This ledge is the point from which a 3 m heated plate grows lengthwise. It stands out from the side of a 50.8 mm square cross tube of the frame, and a stud under the plate stands 49.6 mm out from that side. Round the stud is a 20 mm sleeve that must be held along the table, square to the tube, within 0.3 mm. Parallel to the tube it needs at least 4 mm of freedom each way, because other supports locate the plate in that direction. A 50 mm washer bears on top and a 44 mm one passes beneath, 9.9 mm lower. It carries up to 1,320 N downward and 500 N along the table. Production is 20 a year, one to a table.

One direction must be tight and the other free, which a single slot does. It lies parallel to the tube, 30 mm long and 20.5 mm wide. The 20 mm sleeve then has 0.25 mm each way along the table and 5 mm each way across it, so this lug doesn't fight the supports that guide the plate crosswise.

The lug is laser-cut from 7.94 mm S235 plate, 85 x 60 mm, and welded by its short edge. Its thickness leaves 2 mm of play between the washers, so they don't clamp it. Downward load gives 1,320 x 49.6 / 630 mm³ = 104 MPa at the tube. The 500 N push acts in the plane of the plate, where it is very stiff.

CAD program (FreeCAD, mm):

```python
"""Fixed lug."""

import FreeCAD as App
import Part
from FreeCAD import Vector

LUG_T = 7.94
TUBE = 50.8
STUD_OFFSET = 75
LUG = (85, 60)
LUG_R = 10
SLEEVE_D = 20
SLEEVE_PLAY = 0.5
SLIDE_SLOT, GUIDE_W = (45, 30), SLEEVE_D + SLEEVE_PLAY
length = SLIDE_SLOT[1]
width = GUIDE_W

lug = Part.makeBox(LUG[0], LUG[1], LUG_T, Vector(0, -LUG[1] / 2, 0))
corners = [
    e for e in lug.Edges
    if abs(e.CenterOfMass.x - LUG[0]) < 0.001 and abs(e.Length - LUG_T) < 0.001
]
lug = lug.makeFillet(LUG_R, corners)

x = STUD_OFFSET - TUBE / 2
r = width / 2
y = length / 2 - r
slot = Part.Wire([
    Part.LineSegment(Vector(x + r, -y, 0), Vector(x + r, y, 0)).toShape(),
    Part.Arc(Vector(x + r, y, 0), Vector(x, y + r, 0), Vector(x - r, y, 0)).toShape(),
    Part.LineSegment(Vector(x - r, y, 0), Vector(x - r, -y, 0)).toShape(),
    Part.Arc(Vector(x - r, -y, 0), Vector(x, -y - r, 0), Vector(x + r, -y, 0)).toShape(),
])
lug = lug.cut(Part.Face(slot).extrude(Vector(0, 0, LUG_T)))

result = lug
Part.show(result)
```
